An unmanned aircraft's main landing gear hangs from M6 screws that come up through a 12 mm plywood floor. Each bar anchors two of them and hands their load to two upright plywood frames, each 12 mm thick. From the front face of the front frame, the frames occupy 0 to 12 mm and 128 to 140 mm, and the screws stand at 22 and 118 mm. Metal sleeves, 10 mm in diameter, end flush with the floor's top, where the bar rests. In a hard landing the gear pushes the bar up at the rear screw with 3,100 N, through the sleeve, and pulls it down at the front screw with 1,650 N. The landing gear must come off from below, with the wing and the electronics above the floor left in place, so nothing up there can be held with a spanner. Build rate: 24 bars a year.

The screws can only be turned from below, so the bar itself is the nut: two M6 threads right through it. It runs through both frames and ends flush with their outer faces, 140 mm long. The load therefore goes into the frames and not into a glue line.

I take supports at mid-frame, 128 mm apart. The push at the rear screw then bends the bar with 3,100 × 16 × 112 / 128 = 43,400 N mm. The front screw's pull eases that by about 8%, and I leave it out. A 30 × 10 mm section, less the 6 mm hole, has a modulus of 400 mm³, which gives about 108 MPa. 6061-T6 yields at more than twice that.

The 10 mm thickness also gives 1.7 diameters of thread. The 30 mm width spreads the rear frame's 2,700 N over 360 mm² of plywood, or 7.5 MPa.

The section is stock flat bar, so the work is two saw cuts and two tapped holes.

The part in build123d (millimetres):

```python
"""Gear bar."""

import functools
from build123d import *

GEAR_FRAME_X = (1030, 1158)
GEAR_FRAME_T = 12
GEAR_BAR = (30, 10)
BOW_BOLT_X = (1052, 1148)
CUT = Mode.SUBTRACT
piece = functools.cache


def rod(at, d, low, high):
    """A cylinder along the z of a place."""
    return Solid.make_cylinder(d / 2, high - low, Plane(at * Pos(0, 0, low)))


def block(x, y, z):
    return Solid.make_box(x[1] - x[0], y[1] - y[0], z[1] - z[0], Plane((x[0], y[0], z[0])))


GEAR_BAR_X = (GEAR_FRAME_X[0], GEAR_FRAME_X[1] + GEAR_FRAME_T)


@piece
def make_gear_bar():
    """Takes two of the landing gear's screws, and passes through both gear frames. x runs aft from the aircraft's nose: the front frame's front face is at 1030.
    At 2.1 m/s of sink, with the wheels spinning up, the gear pushes up with 3100 N at the rear screw: 108 MPa."""
    wide, high = GEAR_BAR
    with BuildPart() as part:
        add(block(GEAR_BAR_X, (-wide / 2, wide / 2), (-high / 2, high / 2)))
        add([rod(Pos(x, 0), 6, -high, high) for x in BOW_BOLT_X], mode=CUT)
    return part.part


result = make_gear_bar()
```
